- Joins the right rim of a pair of eyeglasses to its folding temple, and carries a small ornament visible from the front.
- Datum: the vertical hinge axis. The rim, 1 mm wide and 2 mm deep, has its front face 7.5 mm ahead and its outer edge 1.6 mm inboard. It is swept back 5 degrees. Seen from the front, its outer edge is an arc of 23.5 mm radius, centred 3.6 mm below the mid-height of the temple's tongue.
- The lens in it slopes 11.5 degrees at its edge; the ornament may cover 4 mm of it without touching.
- The temple's tongue is 1.2 mm thick, with a 1.0 mm eye between two 0.15 mm washers. Its shoulder lies 2 mm behind the axis and its square nose 2 mm ahead; both must stop it when open.
- The screw enters from below: M1.4 x 0.3, 3.2 mm long, with a plain 1.47 mm shank for the first 2.1 mm.
- Load: 1.5 N sideways, 100 mm behind the axis.
- Friction must hold the temple at any angle.
- 20,000 a year, and as many mirrored.

Rim seat, fork and ornament meet in one small body, so it is metal injection moulded in 316 stainless. A ridged bar, 3.2 mm high, runs forward from the hinge, turns the corner and tapers to a point over the lens. Its back is relieved at 14 degrees, steeper than the lens. A seat 1.1 mm deep fits over the rim for welding.

Eye and washers stack to 1.30 mm. The slot is 1.31 mm, closer than sintering holds, so the mould leaves 0.1 mm on each face for broaching. Its mouth flares to lead the washers in.

Each knuckle is 0.945 mm thick. The lower is drilled 1.5 mm for the shank, and the upper takes three turns of thread. Tightening draws them together on the washers and sets the friction.

The knuckles' rear faces and the slot's floor, both 2 mm from the axis, form the open stop. A web ties the fork into the leg.

The model, in CadQuery:

```python
"""Right end piece."""

from math import cos, radians, sin, tan
import cadquery as cq

LENS_W = 52
LOBES, LOBE_R, FLANK_R = [(3, 2.7), (-3, 2), (-0.2, -3)], 23, 30
WRAP = 5
RIM_W = 1
RIM_D = 2
END_W, END_H, END_RISE, END_OUT = 7.6, 3.2, 6.3, 1.8
POINT_L, POINT_H, RIDGE_H, RIDGE_R = 3.5, 0.7, 0.85, 0.4
RIDGE_X, END_BACK = 2, 0.6  # ridge and back from the hinge axis
END_LEG, END_CORNER, END_SEAT, POINT_RELIEF = 7, 0.9, 1.1, 14
KNUCKLE_R, SHOULDER, WEB_L, WEB_ANGLE, TONGUE_T = 1.9, 2, 5.3, 14, 1.2
WASHER_T = 0.15
RECESS_H = 0.1
CHEEK_STOCK = 0.1  # left by the mould on the faces of the slot
SLOT_PLAY = 0.01  # eye and washers slide in free; the screw then draws the fork shut and sets the friction
LEAD_IN, LEAD_ANGLE = 0.4, 15  # mouth of the slot
EYE_T = TONGUE_T - 2 * RECESS_H
SLOT_W = EYE_T + 2 * WASHER_T + SLOT_PLAY
HINGE_SCREW = (1.4, 0.3, 3.2, 2.2, 0.6)
PLAY = 0.1
HINGE_BORE = HINGE_SCREW[0] + PLAY

# Where the leg turns to run along the rim, seen from the hinge axis
CORNER = cq.Location((0, -END_LEG, 0), (0, 0, 1), WRAP)


def eye(grow=0):
    """The lens shape on the ridge of its bevel, grown all round."""
    shape = cq.Workplane("XY").moveTo(*LOBES[0])
    for lobe in LOBES[1:] + LOBES[:1]:
        shape = shape.radiusArc(lobe, LOBE_R - FLANK_R)
    return shape.close().offset2D(LOBE_R + grow, "arc")


def ridged(height, back):
    """Section of end piece and tongue: a flat back, and two facets that meet in a ridge."""
    h, eave = height / 2, RIDGE_X - RIDGE_H * height / END_H
    return (
        cq.Sketch()
        .polygon([(-back, -h), (eave, -h), (RIDGE_X, 0), (eave, h), (-back, h), (-back, -h)])
        .vertices("not <X")
        .fillet(RIDGE_R)
    )


def rim_seat():
    """The room that the rim takes out of the left end piece."""
    centre = (-LENS_W / 2 - END_OUT, RIM_D / 2 - END_SEAT + END_BACK, -END_RISE)
    rim = eye(RIM_W / 2).extrude(RIM_D / 2, both=True)
    return rim.val().moved(CORNER * cq.Location(centre, (1, 0, 0), 90))


def fork_slot(width, reach=END_LEG):
    """The room between the knuckles; its mouth flares to lead the washers in."""
    mouth = SHOULDER - LEAD_IN
    flare = SLOT_W / 2 + (reach - mouth) * tan(radians(LEAD_ANGLE))
    side = [(reach, flare), (mouth, SLOT_W / 2), (mouth - LEAD_IN, width / 2), (-SHOULDER, width / 2)]
    return (
        cq.Workplane("YZ")
        .polyline(side + [(y, -z) for y, z in reversed(side)])
        .close()
        .extrude(END_W / 2, both=True)
    )


def make_left_end_piece(machined=True):
    """About the hinge axis: a ridged bar that runs forward, round the corner and to a point over the lens."""
    slot = fork_slot(SLOT_W if machined else SLOT_W - 2 * CHEEK_STOCK)
    tip, reach = RIDGE_X - END_W, RIDGE_X + END_W
    flare = (POINT_H + (END_H - POINT_H) * reach / POINT_L) / 2

    wrap = radians(WRAP)
    trim = END_CORNER * tan(radians(90 - WRAP) / 2)  # taken off each leg by the round corner
    path = (
        cq.Workplane("XY")
        .moveTo(0, SHOULDER)
        .lineTo(0, trim - END_LEG)
        .tangentArcPoint((-trim * cos(wrap), -trim * (1 + sin(wrap))))
        .polarLine(END_W - trim, 180 + WRAP)
        .wire()
    )
    bar = cq.Workplane("XZ", origin=(0, SHOULDER, 0)).placeSketch(ridged(END_H, END_BACK)).sweep(path)

    outline = (
        cq.Sketch()
        .polygon(
            [
                (tip, POINT_H / 2),
                (tip, -POINT_H / 2),
                (tip + reach, -flare),
                (tip + reach, flare),
                (tip, POINT_H / 2),
            ]
        )
        .vertices("<X")
        .fillet(RIDGE_R)
    )
    point = cq.Workplane("XZ").placeSketch(outline).extrude(2 * END_LEG, both=True)

    # The back of the point rises clear of the lens
    room = cq.Workplane("XY", origin=(-END_W, 0, 0)).box(END_W, END_W, 2 * END_H, centered=(False, False, True))
    relief = room.val().moved(
        CORNER * cq.Location((-END_OUT - RIM_W / 2, END_BACK - END_SEAT, 0), (0, 0, 1), POINT_RELIEF)
    )

    # The fork, webbed into the leg: the screw passes the lower knuckle and threads into the upper
    web = radians(WEB_ANGLE)
    fork = (
        cq.Workplane("XY")
        .moveTo(0, KNUCKLE_R)
        .threePointArc((-KNUCKLE_R, 0), (-KNUCKLE_R * cos(web), -KNUCKLE_R * sin(web)))
        .polarLine(WEB_L, WEB_ANGLE - 90)
        .lineTo(0, 0)
        .close()
        .extrude(END_H / 2, both=True)
    )

    end = bar.intersect(point).cut(relief).cut(rim_seat()).cut(room).union(fork).cut(slot)
    if machined:
        end = end.copyWorkplane(cq.Workplane("YX", origin=(0, 0, -END_H / 2))).cboreHole(
            HINGE_SCREW[0], HINGE_BORE, END_H / 2
        )
    return end


machined = True

result = make_left_end_piece(machined).mirror("XZ")
```
